Inside a hollow sliding column stands a long compression spring, which presses against a fixed plate above. Where it leaves the column the spring has nothing to keep it in line. A part is needed to do that.

Heights are from the plate's underside, downward:
- spring: 26 outside, 4 wire, 143 long as fitted, pressing with 300 to 650 N over the column's travel;
- column's top edge: 20.5 below in normal running, 35.5 at its lowest, and touching the plate at its highest; bore 27.5;
- plate: 6 thick, reachable from above during assembly, but a cover later lies flat on it;
- the spring is fitted first, and the plate comes down over it.

One per vehicle, 200 a year.

The spring's own force goes into the plate, so this part only guides, and a plain peg will do. It goes inside the spring, because the column rises round the outside.

The bore of the coil is 18, and 17 mm bright bar fits it with 1 mm of play and no turning on the diameter. At 26 long the peg reaches 5.5 into the column in normal running. At the column's lowest it leaves 9.5 mm of coil unguided, little more than two wires.

A 2 mm chamfer on the lower end finds the spring as the plate comes down. The top has an M6 thread, 14 deep, for a countersunk screw that stays flush under the cover. Free-cutting steel suits a part that is only faced, drilled and tapped.

The part in build123d (millimetres):

```python
"""Spring pilot."""

from build123d import *

PITCH = {3: 0.5, 4: 0.7, 5: 0.8, 6: 1.0, 8: 1.25}
CORE = {3: 2.5, 4: 3.3, 5: 4.2, 6: 5.0, 8: 6.8}
DRILL_POINT = 0.3
NOSE_EDGE = 2
PILOT_D, PILOT_L, PILOT_THREAD = 17, 26, 14
HUNG = (Align.CENTER, Align.CENTER, Align.MAX)


def half_section(points):
    """The face that a round piece is revolved from: (radius, z) all round."""
    return Face(Wire.make_polygon([(r, 0, z) for r, z in points]))


def blind_thread(m, depth):
    """A tapped hole down from z = 0; its core hole goes three pitches deeper."""
    deep = depth + 3 * PITCH[m]
    with BuildPart() as hole:
        revolve(half_section([(0, 0), (m / 2, 0), (m / 2, -depth), (CORE[m] / 2, -depth), (CORE[m] / 2, -deep), (0, -deep - DRILL_POINT * CORE[m])]), Axis.Z)
    return hole.part


with BuildPart() as pilot:
    Cylinder(PILOT_D / 2, PILOT_L, align=HUNG)
    chamfer(pilot.edges().sort_by(Axis.Z)[0], NOSE_EDGE)
    add(blind_thread(6, PILOT_THREAD), mode=Mode.SUBTRACT)

result = pilot.part
```
